A finger-operated rocker locks each drone wing against sliding off; 240 a year are needed. Take x outboard from the root seam and z up from the wing's surface, in mm. The fuselage keeper has a bar whose inboard face is at x = -4, with its top at z = -1.25 and free space behind it to x = -11, down to z = -4.8. The rocker turns on a 2 mm pin at x = 13, z = -3.5, in a housing slot 8.4 wide with its floor at z = -7.5 from x = 4 to 36. A lip at x = 0.3 to 4 rises to z = -1.2. A spring, 4.8 across, stands at x = 25 and pushes up with 2.4 N at z = -0.9. Housing and keeper are flush at z = 1.3. Round the rocker's tail the housing is dished for a fingertip, 16 wide from x = 17 to 36 and down to z = -3. Rotor cant pulls the wing with 9 N; allow 50 N for handling. Pressing the tail must free the bar, also in rain.

The hook is small and is used at every rigging, so I mill it from 7075-T6. The whole outline comes from one side of an 8 mm wide blank, which leaves 0.2 mm at each side of the slot.

The hook hangs to z = -3.9, with its face at x = -4.3, 0.3 mm behind the bar. Even if only its lower edge bears, 0.4 mm below the pivot, a pull of 50 N turns the rocker with 20 N·mm, while the spring holds it with 2.4 x 12 = 29. A sloping nose lets it snap over the bar.

A 2.1 mm relief in the hook's corner lets the cutter leave a full bearing face. It thins the arm to 1.8 mm, where 50 N at the lower edge gives about 53 MPa.

Closed, the arm rests on the housing's lip. Pressed 12°, the tail meets the floor and the hook clears the bar by about 1 mm. A pocket 2.2 mm deep keeps the spring in place.

CAD program (OpenSCAD, mm):

```openscad
// Latch lever, drawn on its side: x is the brief's x, y is the brief's z, and the width runs along z.

$fn = 96;

LATCH_PIVOT = [13, -3.5];
LATCH_SPRING_X = 25;
LATCH_Z = [-9, -8.1, -7.5, -1.2, 0.1, 1.3];
KEEPER_BAR = -4;
LEVER_W = 8;
LEVER_SEAT = 0.9;
HOOK_RELIEF = [-3.25, -1.55];

ledge = LATCH_Z[3];
top = LATCH_Z[5];
hook = KEEPER_BAR - 0.3;
eps = 0.01;

function unit(v) = v / norm(v);

// The points of corner p, between its neighbours a and b, rounded to radius r.
function corner(a, p, b, r) =
    r == 0 ? [p] :
    let (
        u = unit(a - p),
        v = unit(b - p),
        half = acos(u * v) / 2,
        centre = p + unit(u + v) * r / sin(half),
        start = p + u * r / tan(half) - centre,
        from = atan2(start[1], start[0]),
        sweep = sign(cross(v, u)) * (180 - 2 * half),
        steps = ceil($fn / 4)
    )
    [for (k = [0 : steps])
        let (t = from + sweep * k / steps)
        centre + r * [cos(t), sin(t)]];

// A polygon; each corner is [x, y, radius].
module outline(corners) {
    n = len(corners);
    xy = [for (c = corners) [c[0], c[1]]];
    polygon([
        for (i = [0 : n - 1])
            for (q = corner(xy[(i + n - 1) % n], xy[i], xy[(i + 1) % n], corners[i][2]))
                q
    ]);
}

// Round holes through the profile, with a flat facing each axis.
module holes(spots, d) {
    for (s = spots)
        translate(s) rotate(180 / $fn) circle(d = d);
}

difference() {
    linear_extrude(height = LEVER_W, center = true)
        difference() {
            outline([
                [34, top, 0.6],
                [-9, top, 0.6],
                [-9, -0.8, 0],
                [-5.9, -3.9, 0],
                [hook, -3.9, 0],
                [hook, ledge, 0],
                [6.5, ledge, 2],
                [10, -6.2, 2],
                [16, -6.2, 2],
                [19, -3.1, 2],
                [34, -3.1, 0]
            ]);
            holes([LATCH_PIVOT, HOOK_RELIEF], 2.1);
        }

    // Spring seat, open at the underside
    rotate([90, 0, 0])
        translate([LATCH_SPRING_X, 0, LEVER_SEAT])
            cylinder(d = 5.2, h = 4 - LEVER_SEAT + eps);
}
```
